Each slot of a small stator needs insulation between its steel and the coils.
- The slot is 28 mm long. Its flanks run parallel to the middle lines of two teeth that stand 30° apart and are 3.2 mm wide. Its floor lies 21.7 mm from the axis, with corners of 0.65 mm radius.
- Plates 1.5 mm thick cover both ends of the stack and have the same openings. The liner must bridge each joint but not stand above the plates.
- Between a tooth's flank and the nearest wire there is 0.22 mm. The innermost wire begins 14.85 mm from the axis.
- The winding needle enters through the slot's mouth, toward the axis, which must stay open.
- The voltage is 24 V, the temperature up to 120 °C. Resin fixes everything after winding.
- Twelve go into each motor, which makes 240,000 a year.

With only 0.22 mm between steel and wire, a moulded wall would be too thin to fill reliably. Film is the answer: PET, 0.2 mm thick, which is ample for 24 V and stands 120 °C.

The blank is cut by laser and folded warm over a former with the slot's shape, so it keeps its form while it is pushed in. It lies on the floor and both flanks, and follows the 0.65 mm corners. Toward the axis it stays open for the needle. Its edges end just inside the innermost wire, so that no turn touches bare steel.

At 30 mm long, it stands 1 mm out of each end of the stack. That covers the joint to the end plates and stays 0.5 mm below their faces. It has no fastening of its own: the coils press it against the steel, and the resin then holds it.

The model, in FreeCAD:

```python
"""Slot liner."""

import math
import FreeCAD as App
import Part
from FreeCAD import Vector

SLOTS, SHEETS, SHEET_T = 12, 56, 0.5
SLOT_ANGLE = 360 / SLOTS
STACK_L = SHEETS * SHEET_T
TOOTH_W = 3.2
SLOT_R = 0.65
SLOT_FLOOR = 21.7
LINER_T, LINER_OVER, LINER_FROM = 0.2, 1, 14.7


def slope(angle):
    return math.tan(math.radians(angle))


def slot_half(x):
    """Half the width of a slot between two parallel-sided teeth, x from the axis."""
    return x * slope(SLOT_ANGLE / 2) - TOOTH_W / 2 / math.cos(math.radians(SLOT_ANGLE / 2))


def rounded(corners):
    """A face from corners (x, y, radius)."""
    points = [Vector(x, y, 0) for x, y, _ in corners]
    count = len(points)
    starts, ends, arcs = [], [], []
    for i, (x, y, r) in enumerate(corners):
        p = points[i]
        if not r:
            starts.append(p)
            ends.append(p)
            arcs.append(None)
            continue
        back = (points[i - 1] - p).normalize()
        ahead = (points[(i + 1) % count] - p).normalize()
        half = back.getAngle(ahead) / 2
        reach = r / math.tan(half)
        start, end = p + back * reach, p + ahead * reach
        middle = p + (back + ahead).normalize() * (r / math.sin(half) - r)
        starts.append(start)
        ends.append(end)
        arcs.append(Part.Arc(start, middle, end).toShape())

    edges = []
    for i in range(count):
        if arcs[i]:
            edges.append(arcs[i])
        edges.append(Part.LineSegment(ends[i], starts[(i + 1) % count]).toShape())
    return Part.Face(Part.Wire(edges))


def liner_corners():
    """Corners (x, y, radius) of the film that lies on the slot's floor and flanks."""
    inset = LINER_T / math.cos(math.radians(SLOT_ANGLE / 2))
    tip, floor = LINER_FROM + LINER_T * math.sin(math.radians(SLOT_ANGLE / 2)), SLOT_FLOOR - LINER_T
    side = [(SLOT_FLOOR, slot_half(SLOT_FLOOR), SLOT_R), (LINER_FROM, slot_half(LINER_FROM), 0),
            (tip, slot_half(tip) - inset, 0), (floor, slot_half(floor) - inset, SLOT_R - LINER_T)]
    return side + [(x, -y, r) for x, y, r in side[::-1]]


liner = rounded(liner_corners()).extrude(Vector(0, 0, STACK_L + 2 * LINER_OVER))

result = liner
Part.show(result)
```
